At the tail of a camera drone sit a 3 g video antenna and a satellite receiver of about 8 g with its holder. Both stick out and get knocked, so whatever carries them should give and spring back.

Datum: the top edge of the main plate's rear end, on the centre line. The plate is 3.5 mm thick and 17 mm wide there.
- Two M2 screws through the plate, 3.8 mm ahead and 5 mm either side. They also hold another antenna's mount, which stands on top of this piece.
- Video antenna: a 3.4 mm round stem leaning 40.6 degrees back, its foot 4.1 mm behind and 1.8 mm below. A thin coaxial lead leaves the foot.
- Receiver's holder: two ears with 13 mm between them, on an M2 cross screw 7.7 mm behind and 4.5 mm below.

Make 1,000 a year.

Knocks that must spring back point to TPU. One moulding has a tab on the plate, a body behind it and a socket.

The tab is 2 mm thick and as wide as the plate. The body hangs down behind the plate's end with 0.1 mm of play, so a knock on the antenna bears on that edge as well as on the screws.

The antenna's socket is 10 mm long with a 3.0 mm bore, which grips the 3.4 mm stem without glue. A 2 mm hole carries the lead on through the foot. The body is 13 mm wide, to fill the space between the ears, and has 1.8 mm of material round the cross screw's hole.

The mould splits down the middle. For that reason the two screw holes are slots open to the sides: the halves pull straight off them, and only the socket, with the lead's hole below it, needs a separate pin.

The model, in CadQuery:

```python
"""Tail mount. It lies on the plate's tail, and carries the video antenna's socket and the GPS hinge.
y points ahead and z up; the origin is 65.5 mm ahead of the brief's datum and 33 mm below it."""

import cadquery as cq

SIDES = (1, -1)
PLATE_TOP, PLATE_T = 33, 3.5
PLATE_Z = PLATE_TOP - PLATE_T
M2_CLEAR = 2.2
TAIL_END, TAIL_HALF, TAIL_SCREW_X, TAIL_SCREW_Y, TAIL_TAB, TAIL_BODY, TAB_FRONT = -65.5, 8.5, 5, -61.7, 2, 6.5, -58
T_MOUNT_Z = PLATE_TOP + TAIL_TAB
MAST_FOOT, MAST_LEAN, MAST_D, SOCKET_L, MAST_LEAD_HOLE, MAST_LEAD_L = (0, -69.6, 31.2), 40.6, 3.4, 10, 2, 6
GPS_HINGE = (0, -73.2, 28.5)
GRIP = 0.4

MAST = cq.Workplane("XY", origin=MAST_FOOT).transformed(rotate=(MAST_LEAN, 0, 0)).plane

_, hinge_y, hinge_z = GPS_HINGE
body = (
    cq.Workplane("YZ")
    .polyline([
        (TAIL_END - 0.1, T_MOUNT_Z),
        (-68.5, T_MOUNT_Z - 0.6),
        (hinge_y - 2.2, hinge_z + 1.8),
        (hinge_y + 0.6, hinge_z - 2.8),
        (TAIL_END - 0.1, PLATE_Z - 0.6),
    ])
    .close()
    .extrude(TAIL_BODY, both=True)
    .edges("|X")
    .edges(cq.selectors.NearestToPointSelector((0, -68.5, T_MOUNT_Z - 0.6)))
    .fillet(2)
)
knuckle = cq.Workplane("YZ", origin=GPS_HINGE).circle(2.9).extrude(TAIL_BODY, both=True)

tab = (
    cq.Workplane("YZ")
    .polyline([
        (TAB_FRONT, PLATE_TOP),
        (TAB_FRONT, T_MOUNT_Z),
        (TAIL_END - 0.1, T_MOUNT_Z),
        (TAIL_END - 0.1, PLATE_TOP),
    ])
    .close()
    .extrude(TAIL_HALF, both=True)
    .edges("|X and >Y and >Z")
    .fillet(0.8)
)
slots = (  # the screws' slots open to the sides
    cq.Workplane("XY", origin=(0, 0, PLATE_TOP))
    .pushPoints([(s * (TAIL_SCREW_X + 3), TAIL_SCREW_Y) for s in SIDES])
    .slot2D(6 + M2_CLEAR, M2_CLEAR)
    .extrude(TAIL_TAB)
)

socket = cq.Workplane(MAST).circle(MAST_D / 2 + 1.5).extrude(SOCKET_L)
bore = cq.Workplane(MAST).circle((MAST_D - GRIP) / 2).extrude(SOCKET_L)
lead_hole = cq.Workplane(MAST).circle(MAST_LEAD_HOLE / 2).extrude(-MAST_LEAD_L)
hinge_hole = cq.Workplane("YZ", origin=GPS_HINGE).circle(M2_CLEAR / 2).extrude(10, both=True)

result = (
    body.union(knuckle)
    .union(tab)
    .cut(slots)
    .union(socket)
    .cut(bore)
    .cut(lead_hole)
    .cut(hinge_hole)
)
```
